- Swing arm that holds one wheel motor of a small rover. Datum: middle of the pivot axis; x along the pivot, u outward along the motor, v up from it.
- Pivots: an M4 screw at each end of the axis; the frame's walls have inside faces at x = ±38.
- Gearmotor: gearbox 25 mm in diameter, 23 mm long, face at u = 58; motor 24.4 mm, with tags back to u = 0. A 13 x 9 x 3 mm fuse lies behind it, and two 2.3 mm leads go out at the tail.
- A half-round cap closes the upper side from u = 32 outward, with screws at x = ±19.5, u = 51.
- Springs: M3 bolts 18 mm from the pivot, 94° from u toward v, seating on faces at x = ±13. Push up to 167 N.
- Travel: rests 8° below level, 35° up, 20° down. The frame's ceiling is 28 mm above the pivot and ends 7 mm outboard of it.
- Wheel: 19 N at u = 91.
- 60 a year; dusty.

Tube, cross stubs, spring lugs and end stops all belong in one piece, since the spring's push must reach the pivots without a joint. Sixty a year won't pay for a mould with that many cores, so I print it in PA12 powder, which needs no supports.

The tube is 30 mm outside and 25.4 mm inside round the motor, and closes to 25 mm where it grips the gearbox. Its 6 mm tail wall has an 8 mm hole for the leads.

The stubs end at x = ±37.7, which leaves 0.3 mm to each wall. They take brass inserts for the M4 screws, because threads in nylon would wear. Two lugs, each 6 mm thick, carry the spring bolts: 167 / (3 × 6) = 9 MPa of bearing pressure, before the bolt's lean. A second hole 16° further out lets the rover be set lower.

Horns on the lugs meet the ceiling at full droop. A rib that reaches v = 21.8 mm meets the ceiling's edge at 35° up.

The model, in CadQuery:

```python
"""Motor housing, about the middle of the pivot axis: x runs along the pivot, y is v (up) and z is u (outward)."""

from math import asin, cos, degrees, radians, sin
import cadquery as cq

PLATE = 2
M3_HOLE = 3.4
BODY_H = 40
FRAME_L = 80
NOTCH_Y = 37
PIVOT_Y, PIVOT_H = 30, 10
END_FLOAT = 0.3
INSERT_HOLE = 5.6
INSERT_L = 8.1
CAMBER, DROOP, BUMP = 8, 20, 35  # the arms hang by CAMBER and travel from there
HOUSING_D, HOUSING_BORE, HOUSING_TAIL, TAIL_WALL, LEAD_HOLE = 30, 25.4, -10, 6, 8
STUB_D, STUB_WEB = 10.5, 7  # slim toward the springs' legs, and webbed outward
HOUSING_HALF = FRAME_L / 2 - PLATE - END_FLOAT
MOTOR_FACE = 58
GEARBOX_D = 25
GEARBOX_L = 23
CAP_FROM = 32
CAP_PLAY = 0.3
EAR_X = 19.5
EAR_U = 51
EAR_T = 3
LUG_IN, LUG_OUT, LUG_R, LUG_WEB = 7, 13, 24, 14
EYE_R, EYE_LEAN, EYE_STEP = 18, 4, 16  # the springs' hole in each lug, and a second one further out that lowers the rover
HORN_R, HORN_TIP = 27, 3  # droop stop
HEADROOM = BODY_H - PLATE - PIVOT_H
HORN_ANGLE = 180 - degrees(asin((HEADROOM - HORN_TIP) / HORN_R)) + CAMBER + DROOP
RIB_TOP = HEADROOM * cos(radians(BUMP - CAMBER)) - (NOTCH_Y - PIVOT_Y) * sin(radians(BUMP - CAMBER))  # bump stop
PILOT_29 = 2.3
SIDES = (-1, 1)


def block(x, y, z):
    """A box between three pairs of limits."""
    return cq.Workplane("XY", origin=(x[0], y[0], z[0])).box(x[1] - x[0], y[1] - y[0], z[1] - z[0], centered=False)


def polar(r, angle):
    return r * cos(radians(angle)), r * sin(radians(angle))


mouth = MOTOR_FACE - CAP_PLAY
housing = (
    cq.Workplane("XY", origin=(0, 0, HOUSING_TAIL))
    .circle(HOUSING_D / 2)
    .extrude(mouth - HOUSING_TAIL)
    .faces("<Z")
    .edges()
    .chamfer(0.8)
)

# pivot stubs
stubs = (
    cq.Workplane("ZY")
    .center(STUB_WEB / 2, 0)
    .slot2D(STUB_WEB + STUB_D, STUB_D)
    .extrude(HOUSING_HALF - 1, both=True)
)
thrust_faces = cq.Workplane("ZY").circle((STUB_D - 0.5) / 2).extrude(HOUSING_HALF, both=True)
housing = housing.union(stubs).union(thrust_faces)

# spring lugs with the horns of the droop stop
lug_plane = cq.Workplane("ZY", origin=(-LUG_IN, 0, 0))
lug_t = LUG_OUT - LUG_IN
horn = lug_plane.pushPoints([polar(HORN_R - 3, HORN_ANGLE)]).slot2D(6 + 2 * HORN_TIP, 2 * HORN_TIP, HORN_ANGLE).extrude(lug_t)
eyes = (
    lug_plane.pushPoints([polar(EYE_R, 90 + CAMBER - EYE_LEAN - step) for step in (0, EYE_STEP)])
    .circle(M3_HOLE / 2)
    .extrude(lug_t)
)
lug = (
    lug_plane.moveTo(*polar(LUG_R, 58))
    .threePointArc(polar(LUG_R, (58 + HORN_ANGLE) / 2), polar(LUG_R, HORN_ANGLE))
    .lineTo(HOUSING_TAIL + 2, 4)
    .lineTo(12, 4)
    .close()
    .extrude(lug_t)
    .union(horn)
    .cut(eyes)
)
housing = housing.union(lug).union(lug.mirror("YZ"))

housing = housing.union(block((-LUG_IN, LUG_IN), (4, LUG_WEB), (HOUSING_TAIL, 12)))  # ties the lugs together
housing = housing.cut(block((-LUG_IN, LUG_IN), (LUG_WEB, LUG_R), (HOUSING_TAIL, 12)))  # room for their nuts
housing = housing.union(block((-3, 3), (HOUSING_D / 2 - 2, RIB_TOP), (13, 26)))  # bump stop

ears = (
    cq.Workplane("XZ")
    .center(0, EAR_U)
    .rect(2 * EAR_X + 9, 12)
    .extrude(3 * EAR_T)
    .edges("|Y")
    .fillet(2)
)
housing = housing.union(ears)
housing = housing.cut(block((-HOUSING_D, HOUSING_D), (0, HOUSING_D), (CAP_FROM, mouth)))  # opening for the cap

# way for the leads, room for the motor, seat of its gearbox
r, seat, lead, floor = HOUSING_BORE / 2, GEARBOX_D / 2, LEAD_HOLE / 2, HOUSING_TAIL + TAIL_WALL
bore = (
    cq.Workplane("XZ")
    .polyline([
        (0, HOUSING_TAIL),
        (lead + 1, HOUSING_TAIL),
        (lead, HOUSING_TAIL + 1),
        (lead, floor - 2),
        (lead + 2, floor),
        (r, floor),
        (r, MOTOR_FACE - GEARBOX_L),
        (seat, MOTOR_FACE - GEARBOX_L),
        (seat, mouth - 0.6),
        (seat + 0.6, mouth),
        (0, mouth),
    ])
    .close()
    .revolve(360, (0, 0, 0), (0, 1, 0))
)
housing = housing.cut(bore)

for side in SIDES:
    screw_hole = cq.Workplane("XZ", origin=(side * EAR_X, 0, EAR_U)).circle(PILOT_29 / 2).extrude(3 * EAR_T)
    pivot_hole = (
        cq.Workplane("YZ", origin=(side * HOUSING_HALF, 0, 0))
        .circle(INSERT_HOLE / 2)
        .extrude(-side * (INSERT_L + 1.4))
    )
    housing = housing.cut(screw_hole).cut(pivot_hole)

result = housing
```
